We need a threaded anchor that joins two carbon leaves in a prosthetic foot. Take the upper leaf's top face as datum. That leaf is 7 mm thick and has a 12.0 mm hole with a sunk seat, 16.4 mm across and 3.2 deep, from the top. Another spring lies on the datum face, so nothing may stand above it. The lower leaf follows directly, 6 mm thick, with a 10.2 mm hole that your part must also locate. An M8 x 12 screw comes up from below, with its head against the lower leaf, 13 mm under the datum. It is tightened to about 8 kN, and heel strike pulls with up to 4.5 kN. The anchor can't be held by a tool once the foot is assembled. Expect sweat and splashes. Quantity: 2,400 a year.

The screw pulls this part down into the laminate, so it needs a broad shoulder on top. A flange of 16 mm round a 12 mm body bears on 86 mm²: 8,000 / 86 = 93 MPa on the leaf. It is 3 mm thick and sits 0.2 mm below the datum, clear of the spring above.

The body is 12.08 mm, pressed into the 12.0 hole, and knurled so that it can't turn while the screw is tightened. It ends 6.5 mm under the flange's top, inside the upper leaf.

Below it a 10 mm nose goes on to 10 mm in all. That puts 3.2 mm of it into the lower leaf, which it locates with 0.2 mm of play. The M8 thread runs right through.

All of it is round on one axis, so it is turned from bar in one setting. Stainless 303 would cut most freely, but its sulphides let salt sweat pit it even when passivated, and sweat stays in the gap round the nose. So the bar is 316, passivated: it cuts more slowly, but stands sweat far better. Threadlocker on the screw also keeps a stainless thread from galling in it. Small chamfers of 0.3 mm lead the body and nose into their holes.

The part in CadQuery (millimetres):

```python
"""Sleeve nut. z = 0 is the flange's top, 0.2 under the datum; the nose points down, to -z."""

import cadquery as cq

NUT_D, NUT_L, NUT_FLANGE_D, NUT_FLANGE_T, NUT_GRIP = 12, 6.5, 16, 3, 0.08
NUT_NOSE_D = 10
NUT_NOSE_TO = 10

nut = cq.Workplane("XY").circle(NUT_FLANGE_D / 2).extrude(-NUT_FLANGE_T)
for d, length in ((NUT_D + NUT_GRIP, NUT_L), (NUT_NOSE_D, NUT_NOSE_TO)):
    nut = nut.union(cq.Workplane("XY").circle(d / 2).extrude(-length))
    nut = nut.faces("<Z").edges().chamfer(0.3)
nut = nut.faces(">Z").workplane(origin=(0, 0, 0)).hole(8)  # M8

result = nut
```
